At each front corner of a balance's glass draft shield a post joins the deck to the top frame, 220 mm above it, holds the edge of the fixed front pane and closes the gap at the sliding side door. Taken from the axis of the M3 screws that enter through deck and frame, the 3 mm pane has its mid-plane 4.5 mm in front and its edge 5.5 mm inboard; the shut door, also 3 mm glass, has its inner face 3 mm outboard and its front edge 7 mm behind, and arrives with up to 4 N. The room reaches 10.5 mm inboard, 6.3 mm outboard, 8.3 mm forward, with that outer corner rounded to 8.3 mm, and 10.5 mm rearward; left and right corners mirror each other, 6,000 posts are needed a year, and they are wiped with water or 70% ethanol.

Everything the post does for the glass is the same along its whole 220 mm, so an extruded section in 6063-T6 gives it without milling. Only the ends are worked: sawn, then drilled and tapped M3, 12 mm deep.

The pane's groove is 3.6 mm wide for 3 mm glass and 5 mm deep. It holds 4.5 mm of the pane and leaves 0.5 mm behind the edge for the tolerance of cut glass.

The door shuts against the post's rear face. A butt joint alone would leak air wherever the glass edge is not straight, so a fin 1.8 mm thick reaches 3 mm behind that face, 0.7 mm inside the door, and the draft has to turn a corner. The outer front corner has an 8 mm radius to follow the room.

Both ends have the same thread on the same axis. Turned end for end, the right post becomes the left one, so one section and one drilling jig serve both corners.

The model, in OpenSCAD:

```openscad
// Front post, drawn for the right corner and standing on the deck at z = 0.
// x = 0 is the balance's middle plane; +x points outboard, +y to the rear.
// The axis of the M3 screws is at POST_PORT.

$fn = 96;

DECK = 94;
POST_TOP = 314;
POST_X = [82, 98];
POST_R = 8;
FRONT_POST_Y = [-46, -31];
PANE_Y = -42.5;
PANE_HALF = 86.5;
POST_PORT = [92, -38];
DOOR_X = 96.5;
TRACK_X = [DOOR_X - 2, DOOR_X + 1.8];
PITCH = 0.5;     // ISO coarse thread, M3
TAP_ROOM = 1.5;  // drilled depth beyond the thread
eps = 0.01;

function xy(c) = [c[0], c[1]];
function unit(v) = v / norm(v);

// Arc that rounds the right-angled corner p between its neighbours a and b.
function corner_arc(a, p, b, r) =
    let (u = unit(a - p), v = unit(b - p), steps = ceil($fn / 4))
    [for (i = [0 : steps])
        let (t = 90 * i / steps)
        p + r * (u * (1 - sin(t)) + v * (1 - cos(t)))];

// A face from right-angled corners [u, v, radius].
module outline(corners) {
    n = len(corners);
    polygon([
        for (i = [0 : n - 1])
            each corner_arc(xy(corners[(i + n - 1) % n]), xy(corners[i]),
                            xy(corners[(i + 1) % n]), corners[i][2])
    ]);
}

// Tapped hole going up from its mouth, with the drilled room beyond its thread.
module tapped(d, depth) {
    translate([0, 0, -eps]) {
        cylinder(d = d, h = depth + eps);
        cylinder(d = d - PITCH, h = depth + TAP_ROOM + eps);
    }
}

module post_section() {
    x0 = POST_X[0];
    x1 = POST_X[1];
    y0 = FRONT_POST_Y[0];
    y1 = FRONT_POST_Y[1];
    groove = [
        [x0, PANE_Y + 1.8, 0.4],
        [PANE_HALF + 0.5, PANE_Y + 1.8, 0.4],
        [PANE_HALF + 0.5, PANE_Y - 1.8, 0.4],
        [x0, PANE_Y - 1.8, 0.4]
    ];
    // overlaps the shut door
    lap = [
        [TRACK_X[0] - 0.2, y1, 0.4],
        [TRACK_X[0] - 0.2, y1 + 3, 0.4],
        [TRACK_X[0] - 2, y1 + 3, 0.4],
        [TRACK_X[0] - 2, y1, 0.4]
    ];
    outline(concat(
        [[x0, y0, 0.4], [x1, y0, POST_R], [x1, y1, 0.4]],
        lap,
        [[x0, y1, 3]],
        groove
    ));
}

module post_taps() {
    translate(POST_PORT) {
        tapped(3, 12);
        translate([0, 0, POST_TOP - DECK])
            mirror([0, 0, 1])
                tapped(3, 12);
    }
}

module post() {
    difference() {
        linear_extrude(height = POST_TOP - DECK)
            post_section();
        post_taps();
    }
}

post();
```
